In a robot's wrist this piece holds the fixed ring of a strain-wave gear and is also one of the wrist's two pivots. The datum is the outer face of a forearm cheek with a 53 H7 bore and six M3 threads on a 59 mm circle. A bearing of 50 mm bore, 7 mm wide, lies with its outer side 9 mm inside that face. The gear ring, 50 mm across and 6 mm wide, with six M3 holes on a 44 mm circle, starts 5.5 mm inside, and a flexing cup 35.4 mm across turns further in. A 49.98 mm cap follows the ring, its rim 4.2 mm outside the face, and must hold grease with an O-ring of 1 mm cord. Peak torque is 28 N·m and the bearing takes 350 N; 300 a year.

Gear, bearing and cheek must run true to each other, so one piece carries all three seats. It is turned from C45, drilled, tapped and blackened.

Outside, a 65 mm flange, 4 mm thick, stays below the cap's rim and takes the six cheek screws. A 52.98 mm spigot fills the bore, then a 50 mm pivot 7 mm long carries the bearing. The step between them is 1.5 mm high and rests on the inner ring only.

Inside, a 50 mm seat takes the gear ring and the cap, with a 1.5 mm wall round it. Below it the bore narrows to 38 mm, 1.3 mm clear of the cup all round. The 6 mm wall left there holds six M3 threads, 7 mm deep. Each carries 28 / 0.022 / 6 = 212 N at peak torque.

At the mouth, a recess of 51.6 mm, 1.3 mm deep, leaves 0.8 mm for the O-ring and squeezes it by about 19%.

The model, in OpenSCAD:

```openscad
// Spline carrier.

$fn = 180;

eps = 0.01;

LEAD = 0.4;
FIT = 0.02;  // off a spigot
SCREW = 3;
PITCH = 0.5;
CLEAR = 3.4;
CHEEK_FACE = 42.5;
HUB_HALF = 33.5;
CUP_Y = 19.5;
CUP_ROOM = 38;
CHEEK_BORE = 53;
CARRIER_D = 65;
CARRIER_PCD = 59;
CARRIER_T = 4;
BIG_BORE = 50;
BIG_WIDTH = 7;
CAP_GLAND = [51.6, 1.3];  // diameter, depth

// ordered with its hub inward
CUP_D = 50;
CUP_PCD = 44;
CUP_DEPTH = 17.5;

SPLINE_Y = CUP_Y + CUP_DEPTH;
REACH = HUB_HALF - CHEEK_FACE;
END = REACH - BIG_WIDTH;
SEAT = SPLINE_Y - CHEEK_FACE;
GLAND_FLOOR = CARRIER_T - CAP_GLAND[1];

module ring(pcd, count, start = 0)
    for (k = [0 : count - 1])
        rotate([0, 0, start + 360 * k / count])
            translate([pcd / 2, 0, 0])
                children();

// A hole from z = 0 down, open at the top.
module drill(d, depth)
    translate([0, 0, -depth])
        cylinder(d = d, h = depth + eps);

module tap(d, pitch, depth) {
    drill(d, depth);
    drill(d - pitch, depth + 3 * pitch);
}

// A solid of revolution from (radius, z) corners, with a lead-in at both ends.
module body()
    rotate_extrude()
        polygon([
            // outside
            [BIG_BORE / 2 - LEAD, END],
            [BIG_BORE / 2, END + LEAD],
            [BIG_BORE / 2, REACH],
            [(CHEEK_BORE - FIT) / 2, REACH],
            [(CHEEK_BORE - FIT) / 2, 0],
            [CARRIER_D / 2, 0],
            [CARRIER_D / 2, CARRIER_T - LEAD],
            [CARRIER_D / 2 - LEAD, CARRIER_T],
            // bore
            [CAP_GLAND[0] / 2 + LEAD, CARRIER_T],
            [CAP_GLAND[0] / 2, CARRIER_T - LEAD],
            [CAP_GLAND[0] / 2, GLAND_FLOOR],
            [CUP_D / 2, GLAND_FLOOR],
            [CUP_D / 2, SEAT],
            [CUP_ROOM / 2, SEAT],
            [CUP_ROOM / 2, END + LEAD],
            [CUP_ROOM / 2 + LEAD, END]
        ]);

difference() {
    body();

    // screws
    translate([0, 0, CARRIER_T])
        ring(CARRIER_PCD, 6)
            drill(CLEAR, CARRIER_T + eps);

    // spline
    translate([0, 0, SEAT])
        ring(CUP_PCD, 6, 30)
            tap(SCREW, PITCH, 7);
}
```
